An air cylinder empties both barrels of an adhesive cartridge at once. We need the piece that joins its rod to the two plungers.

The rod ends in an M16 × 1.5 thread, 32 mm long, below a shoulder of 20 mm diameter; a standard nut, 14.8 mm high, goes on it. The plungers are 20 mm rods with M8 threads in their ends, parallel to the rod and 23.5 mm to either side. They enter barrels of 42 and 21 mm bore, and an M8 × 30 set screw holds each to our piece.

The cylinder pushes with up to 1,870 N, and the glue's pressure is equal in both barrels. The rod is free to turn in its cylinder, yet the plungers must find their barrels each time. A flat plate runs along the whole 191 mm stroke, 40 mm from the rod's axis and parallel to the line through the plungers.

200 a year, indoors, near adhesive.

Two jobs: share the push, and stop the rod from turning. The body is a 13 mm thick block of 6061, 70 mm wide, with a 16.2 mm hole for the rod and an M8 thread for each plunger. With the nut it uses 27.8 of the 32 mm of rod thread. The nut is 24 mm across flats, so its corners reach up to 13.9 mm from the rod's axis, but the plungers' sides start at 13.5 mm. So their designer is asked to turn the top 16 mm of each down to 18 mm. The sides then start at 14.5 mm there, and the nut, which is tightened before they go on, may stop at any angle. Until they are turned down, it must stop with a flat towards each.

One side is drawn out into a foot that ends 0.5 mm from the flat plate. The crosshead can then turn by only 0.5 / 32 rad before a rounded corner touches, which moves a plunger 0.37 mm, less than its 0.5 mm of play in the small barrel. No separate guide is needed. This holds only for a centred block: the rod's thread may measure as little as 15.73 mm (tolerance 6g), so its hole lets the block sit 0.24 mm off, and a plunger could then be 0.74 / 32 × 23.5 + 0.24 = 0.78 mm out. So the nut is tightened with a 0.5 mm shim between foot and plate. Along the line through the plungers the block may still sit 0.24 mm off, which puts a plunger at most √(0.37² + 0.24²) = 0.44 mm out, just within its play. With a 16.5 mm hole it would be √(0.37² + 0.39²) = 0.54 mm, which is too much.

The barrels' areas are 4 to 1, so the large one takes 1,496 N. Across the rod's hole that bends the block with 1,496 × 23.5 = 35,000 N mm, or 31 MPa. The uneven split also loads the rod sideways with 26 N m, so the plungers may lean on the barrel walls; this is to be tested. It is milled from plate in two set-ups.

The part in OpenSCAD (millimetres):

```openscad
// Crosshead. Its foot runs just clear of the flat plate, so the rod can't turn and each plunger finds its barrel.

$fn = 96;

GUN_AXIS = 40;
BARREL_D = 47;
CROSSHEAD = [13, 70, 35];
SHOE_PLAY = 0.5;  // between the crosshead and the flat plate; set with a shim as the rod's nut is tightened
ROD_THREAD = 16;

t = CROSSHEAD[0];
w = CROSSHEAD[1];
h = CROSSHEAD[2];
foot = GUN_AXIS - SHOE_PLAY;
eps = 0.01;

module drilled(d, depth) {
    translate([0, 0, -eps])
        cylinder(d = d, h = depth + 2 * eps);
}

// A rectangle with round corners, extruded.
module pad(size, r, amount) {
    linear_extrude(amount)
        offset(r) offset(delta = -r)
            square(size, center = true);
}

difference() {
    translate([foot / 2 - h / 4, 0, 0])
        pad([foot + h / 2, w], 3, t);
    drilled(ROD_THREAD + 0.2, t);  // close, to keep the plungers within their play
    // Threaded holes
    for (j = [-1, 1])
        translate([0, j * BARREL_D / 2, 0])
            drilled(8, t);
}
```
